At each end of a tilting cradle, this part joins the cradle's cheek to a spindle.

Distances are from the housing's face, in mm.

- Spindle: nose 80 across with a 1 mm chamfer, ending 8 behind; six M8 threads on a 58 circle. At assembly the nose's end is ground down until this part nips the bearing's inner ring by 0.02.
- Bearing: inner ring 80 × 98 at one end and 80 × 90 at the other, 14 behind, to be clamped.
- Oil seal: 90 × 110 × 12, from 1.5 to 13.5 behind; it rubs on this part.
- Wiper: PTFE ring, 151.2 × 156.8 × 2.5, pressed against the housing's face by a 2 mm O-ring.
- Cheek: face 9 in front, with a recess 100 H7 and 3 deep; six M6 screws, ±12° from 0, 120 and 240°, and one 8 mm dowel at 60°, all on a 72 circle.
- A shim, 156 across and 0.15 to 0.45 thick, lies against the cheek. Coolant must not get past it.
- Cable opening: 32.
- Torque: 203 N m peak.
- 400 a year.

The flange must centre the cradle on the spindle, so its hub and pilot are ground. It is turned from C45 in two chuckings.

The hub reaches 6 mm over the spindle's nose, 5 mm of it with a ground bore of 80.02 mm, and its end clamps the bearing's inner ring. The last 1 mm of the bore is turned out to 80.5 mm, as a relief. With its grinding stock left on, it would be 79.72 mm across and land on the nose's chamfer 0.14 mm before the hub is home. Outside, the hub is ground to 90 mm and induction hardened, as the seal's lip runs there.

A 99.96 mm pilot, 3 mm high, centres the cheek. Behind it, the 168 mm disc is wide enough for the wiper's groove on one face and an O-ring groove outside the shim on the other. It stays 1 mm off the housing.

The M8 heads lie in counterbores 11.2 mm deep, so they clear the cheek.

The dowel carries torque without relying on friction. If it took the whole peak, it would see 203 N m / 36 mm = 5.6 kN, or 112 MPa in shear. Its hole is 10 mm deep and ends before the hardened hub.

The part in OpenSCAD (millimetres):

```openscad
// Trunnion flange.

$fn = 96;
eps = 0.01;

FIT = 0.04;
EDGE = 0.5;  // broken edges
LEAD_IN = 1;
CLEAR = 9;  // M8 screws
SINK = 13.5;  // their counterbores
CORD = 2;
GROOVE_W = 2.7;
GRIND_STOCK = 0.15;
HOUSING_X = 280;  // the housings' faces, each side of the cradle's middle
DOWEL_D = 8;
DOWEL_OUT = 10;
DOWEL_PRESS = 0.02;
BEARING_ID = 80;
BEARING_AT = 14;
HUB_BORE = BEARING_ID + 0.02;
HUB_LAND_END = 0;
HUB_BORE_END = 9;  // the hub is ground so far
HUB_RELIEF_D = 80.5;  // beyond the ground bore, clear of the nose's chamfer
HUB_D = 90;
NOSE_AT = 8;
NOSE_PCD = 58;
SPINDLE_BORE = 32;
O_RING = 158;  // bore
CRADLE_L = 542;
CRADLE_END = CRADLE_L / 2;
CHEEK_PCD = 72;
CHEEK_PAIR = 12;
PILOT_D = 100;
PILOT_H = 3;
FLANGE_D = 168;
FLANGE_GAP = 1;
CHEEK_SHIM_T = 0.3;
FLANGE_GROOVE = 1.3;
CHEEK_DOWEL_L = 20;  // its hole ends short of the flange's hardened hub
WIPER_ID = 151;
WIPER_OD = 157;
WIPER_T = 2.5;
FLANGE_WIPER_ROOM = 1.75;  // for the O-ring that presses the wiper

CHEEK_FACE = HOUSING_X - CRADLE_END;
FLANGE_FACE = CHEEK_FACE - CHEEK_SHIM_T;
PILOT_FACE = FLANGE_FACE + PILOT_H;
SEAT_Z = 0.5;  // under the nose screws' heads

function toward(a, b, d) = a + d * (b - a) / norm(b - a);

// Revolves a section of (diameter, z) about z; a third number chamfers that corner.
module turned(points) {
    n = len(points);
    spots = [for (p = points) [p[0] / 2, p[1]]];
    section = [
        for (k = [0 : n - 1])
            for (q = len(points[k]) > 2
                    ? [for (j = [k + n - 1, k + 1]) toward(spots[k], spots[j % n], points[k][2])]
                    : [spots[k]])
                q
    ];
    rotate_extrude($fn = 360) polygon(section);
}

module ring_groove(d0, d1, z0, z1) {
    turned([[d0, z0], [d1, z0], [d1, z1], [d0, z1]]);
}

module ring_of(pcd, angles, z) {
    for (a = angles)
        rotate([0, 0, a]) translate([pcd / 2, 0, z]) children();
}

// A hole that goes down from z = 0.
module drill(d, depth) {
    translate([0, 0, -depth]) cylinder(d = d, h = depth + eps);
}

// The hub: the seal runs on it, and it clamps the bearing's inner ring.
function hub_section(bore) =
    let (root = HUB_D + 2 * GRIND_STOCK)
    [
        [root, FLANGE_GAP],
        [root, -HUB_LAND_END],
        [HUB_D, -HUB_LAND_END],
        [HUB_D, -BEARING_AT, LEAD_IN],
        [HUB_BORE, -BEARING_AT, EDGE],
        [HUB_BORE, -HUB_BORE_END],
        [HUB_RELIEF_D, -HUB_BORE_END],
        [HUB_RELIEF_D, -NOSE_AT],
        [bore, -NOSE_AT]
    ];

difference() {
    turned(concat([
        [SPINDLE_BORE, PILOT_FACE, 3],
        [PILOT_D - FIT, PILOT_FACE, EDGE],
        [PILOT_D - FIT, FLANGE_FACE],
        [FLANGE_D, FLANGE_FACE, EDGE],
        [FLANGE_D, FLANGE_GAP, EDGE]
    ], hub_section(SPINDLE_BORE)));

    // O-ring and wiper grooves
    ring_groove(O_RING + CORD - GROOVE_W, O_RING + CORD + GROOVE_W,
                FLANGE_FACE - FLANGE_GROOVE, FLANGE_FACE + eps);
    ring_groove(WIPER_ID, WIPER_OD, FLANGE_GAP - eps, WIPER_T + FLANGE_WIPER_ROOM);

    // Clearance holes under the heads' seats, and counterbores over them
    ring_of(NOSE_PCD, [30 : 60 : 330], SEAT_Z) {
        drill(CLEAR, 10);
        cylinder(d = SINK, h = 12);
    }

    // Tapped holes for the cheek screws
    ring_of(CHEEK_PCD, [for (k = [0 : 2], s = [-1, 1]) 120 * k + s * CHEEK_PAIR], PILOT_FACE)
        drill(6, 15);

    // Dowel: carries the tilt torque into the cheek
    ring_of(CHEEK_PCD, [60], PILOT_FACE)
        drill(DOWEL_D - DOWEL_PRESS, CHEEK_DOWEL_L - DOWEL_OUT);
}
```
